A robot's welded pedestal needs four horizontal members, 2,400 a year, each joining two upright 200 mm square legs whose facing sides are 1,450 mm apart. The upper two lie flush with the leg tops under a 25 mm plate and take two cross members each, 150 mm wide and centred 440 mm either side of their middle; in the hardest swing each cross member brings in up to 22 kN. One upper member also holds two cable clamps on its outer side, 1,000 and 1,240 mm from one end, each with two 6.6 mm holes 56 mm apart across the member, in a hall that is hosed down.

The cross members push down 285 mm from the legs, so the bending moment is 22 kN × 0.285 m = 6.3 kN m. Square tube of 150 x 150 x 8 has a section modulus of about 193 cm³ and sees 33 MPa, which leaves the pedestal stiff as well as strong. Its flat sides meet legs, plate and cross members without any shaping, so a square saw cut at 1,450 mm is the whole form.

The 8 mm wall is thick enough to tap M6 straight into it for the clamps, with no nuts inside a closed tube. All four beams get these four holes, so there is only one part to stock. The holes also let hot air out while the ends are welded shut. On the other upper beam, laid in the same way round, they would face inward, and the pair at 1,240 mm would lie right on the edge of a cross member, 440 + 75 = 515 mm from the middle, where the weld runs. That beam is therefore turned end for end before welding, so that its holes face outward. Three of the beams carry no clamps, and their twelve holes, left open, would let in hose water, which could stand 36 mm deep below them. Once the paint is dry, each of these holes is closed with an M6 x 12 screw and thread sealant, and the clamp screws get sealant too. S235 welds easily, and paint goes on after welding.

The model, in CadQuery:

```python
"""Long beam, drawn standing on end: Z runs along it from the end that the clamps are measured from, Y is up once it lies in place, and the clamps sit on its -X side.

The other upper beam is turned end for end, so that this side faces outward there too, away from the cross members' welds.
"""

import cadquery as cq

TUBE = 200
BEAM, BEAM_WALL, BEAM_R = 150, 8, 16
LEG_AT = (475, 825)  # from the top's middle
TRUNK_D = 36


def both(value):
    return (-value, value)


def box_tube(side, wall, radius, length):
    outer = cq.Workplane("XY").rect(side, side).extrude(length).edges("|Z").fillet(radius)
    bore = cq.Workplane("XY").rect(side - 2 * wall, side - 2 * wall).extrude(length).edges("|Z").fillet(radius - wall)
    return outer.cut(bore)


length = 2 * LEG_AT[1] - TUBE
clamp_taps = [(y, z) for z in (1000, 1240) for y in both(round(TRUNK_D / 2) + 10)]  # where no clamp sits, M6 x 12 screws with thread sealant close them after painting

result = (
    box_tube(BEAM, BEAM_WALL, BEAM_R, length)
    .copyWorkplane(cq.Workplane("YZ", origin=(-BEAM / 2, 0, 0)))
    .pushPoints(clamp_taps)
    .circle(6 / 2)
    .cutBlind(BEAM_WALL + 1)
)
```
